Inside a pool robot an impeller throws water upward, and this part turns the flow into a nearly level jet. Measure from the impeller's axis at the deck's surface. A shroud of 27.3 mm outer radius stands 3.5 mm high round the impeller, and the shaft ends 14 mm up. Holes for 3.5 mm screws lie 36 mm to each side. The outlet in the dome above is 40 mm wide and runs from 37 to 77 mm forward. Its flap swings on 3 mm pins that reach 23 mm to each side, 40.8 mm forward and 28.4 mm up. The deck, 41.2 mm wide there, ramps up from 45 mm forward to a lip 12.5 mm high at 72.5 mm. Over all this lies the dome's recess. Its underside falls forward in an arc of 187.5 mm radius, from 33 mm above the deck at 35 mm to 12.2 mm at 75 mm, and it curves across too, 0.5 mm lower at 22 mm to each side. The shut flap lies flush with it. Pressure is 5 kPa. A 12 mm test finger entering by the outlet mustn't reach the impeller. Pool water; 100,000 a year.

Water comes up spinning and has to leave flat. The duct wraps the shroud with 0.7 mm to spare, rounds the flow over at the back with an outer radius of 26 mm, and leads it forward under a level roof, 30.5 mm above the deck inside. The sides narrow to 42 mm inside, which just spans the ramp.

Three upright vanes stand in the throat, 10.5 mm apart. They leave gaps under 10 mm where they end, so a 12 mm finger stops there, and they take swirl out of the jet. The flap's pins drop into seats in the side walls that are open at the top; the dome closes them, so the flap needs no hardware.

At 5 kPa the roof lifts with about 15 N, little for two screwed feet. ABS with 2 mm walls does it. Walls, vanes and seats are all drafted upright, so the tool needs no slides.

The part in CadQuery (millimetres):

```python
"""Outlet duct, drawn in its place in the robot: the impeller's axis stands at x = 0, y = 31, the deck's surface lies at z = 118.5, and +Y is forward."""

import math
import cadquery as cq

WALL, THIN, DRAFT = 2.5, 2.0, 1.0  # shells, small mouldings, degrees
BAND_TOP = 170
CROWN_R = 500
RECESS_TOP = 166
RECESS_R = 190
WINDOW_X, WINDOW_Y = 20, (68, 108)  # outlets
FLAP_Y = 71.8
KNUCKLE_R = 4.6
HUMP_Z = 118.5
PUMP_Y, SHROUD_R, SHROUD_TOP, POST_X = 31, 25, 122, 36
DUCT_ROOF, ELBOW_R = 151, 26  # the duct turns the water toward its flap
VANE_PITCH = 10.5  # finger guard in the ducts


def lean(height, angle=DRAFT):
    return height * math.tan(math.radians(angle))


def polar(r, angle):
    return r * math.cos(math.radians(angle)), r * math.sin(math.radians(angle))


def pad(width, y, z0, z1, draft=DRAFT):
    """A block with its full size at z0 that narrows toward z1."""
    t = lean(abs(z1 - z0), draft)
    length = y[1] - y[0]
    return (
        cq.Workplane("XY", origin=(0, (y[0] + y[1]) / 2, z0))
        .rect(width, length)
        .workplane(offset=z1 - z0)
        .rect(width - 2 * t, length - 2 * t)
        .loft(ruled=True)
    )


def crown(top, radius, inset=0.0):
    """All that lies under a surface curved by radius along the travel and by CROWN_R across it."""
    axis_z = top - CROWN_R
    spots = [(-y, top - radius + z) for y, z in (polar(radius - inset, 25 + 130 * k / 26) for k in range(27))]
    y = spots[-1][0]
    return (
        cq.Workplane("YZ")
        .spline(spots)
        .lineTo(y, -20)
        .lineTo(-y, -20)
        .close()
        .revolve(32, (0, axis_z), (1, axis_z))
        .rotate((0, 0, axis_z), (0, 1, axis_z), -16)
    )


def recess_z(x, y, inset=0.0):
    """Height of the floor of the dome's recess."""
    ring = CROWN_R - RECESS_R + math.sqrt((RECESS_R - inset) ** 2 - y * y)
    return RECESS_TOP - CROWN_R + math.sqrt(ring * ring - x * x)


def flap_axis_z():
    return recess_z(0, FLAP_Y, KNUCKLE_R)


def duct_body(inset, z0):
    """The solid inside a pump's outlet duct: an elbow round the shroud, then narrowing to the flap under a level roof."""
    def plan(z):
        t = inset + lean(z - HUMP_Z)
        r, half, end = SHROUD_R + 5 - t, WINDOW_X + THIN + 1 - t, WINDOW_Y[1] - 2 - t
        x, y = polar(r, 12)
        side = [(x, PUMP_Y + y), (half, WINDOW_Y[0] - 3), (half, end)]
        return (
            cq.Workplane("XY", origin=(0, 0, z))
            .polyline(side + [(-u, v) for u, v in side[::-1]])
            .threePointArc((0, PUMP_Y - r), side[0])
            .close()
            .val()
        )

    return (
        cq.Workplane("XY")
        .box(2 * POST_X, 160, 100, centered=(True, False, False))
        .edges("|X")
        .fillet(ELBOW_R - inset)
        .translate((0, inset, DUCT_ROOF - inset - 100))
        .intersect(cq.Workplane(obj=cq.Solid.makeLoft([plan(z0), plan(BAND_TOP)], True)))
        .intersect(crown(RECESS_TOP, RECESS_R, WALL + 0.1 + inset))
    )


def duct_mouth():
    y = FLAP_Y - KNUCKLE_R - 1
    front = (
        cq.Workplane("XY")
        .box(60, 120 - y, 180 - HUMP_Z, centered=(True, False, False))
        .translate((0, y, HUMP_Z))
    )
    return duct_body(THIN, HUMP_Z - 1).translate((0, 0, 4)).intersect(front)


def pin_seats():
    """Open seats in the duct's walls for the flap's pins; the dome closes them."""
    z = flap_axis_z()
    return (
        cq.Workplane("YZ")
        .moveTo(FLAP_Y - 1.7, z)
        .threePointArc((FLAP_Y, z - 1.7), (FLAP_Y + 1.7, z))
        .lineTo(FLAP_Y + 1.9, z + 8)
        .lineTo(FLAP_Y - 1.9, z + 8)
        .close()
        .extrude(30, both=True)
    )


# keep a finger from the impeller, and take the swirl out of the jet
vane = pad(
    2.4, (PUMP_Y + SHROUD_R + 3.3, FLAP_Y - KNUCKLE_R - 1.4), RECESS_TOP - 4, HUMP_Z + 0.3, draft=0.55
).union(
    pad(2.4, (PUMP_Y + 17, PUMP_Y + SHROUD_R + 6), RECESS_TOP - 4, SHROUD_TOP + 1.5, draft=0.55)
)
vanes = (
    vane.union(vane.translate((-VANE_PITCH, 0, 0)))
    .union(vane.translate((VANE_PITCH, 0, 0)))
    .intersect(duct_body(THIN / 2, HUMP_Z))
)

flange = (
    cq.Workplane("XY", origin=(0, PUMP_Y, HUMP_Z))
    .slot2D(2 * POST_X + 11, 11)
    .pushPoints([(-POST_X, 0), (POST_X, 0)])
    .circle(1.95)
    .extrude(WALL)
)

result = (
    duct_body(0, HUMP_Z)
    .union(flange)
    .cut(duct_body(THIN, HUMP_Z - 1))
    .cut(duct_mouth())
    .union(vanes)
    .cut(pin_seats())
)
```
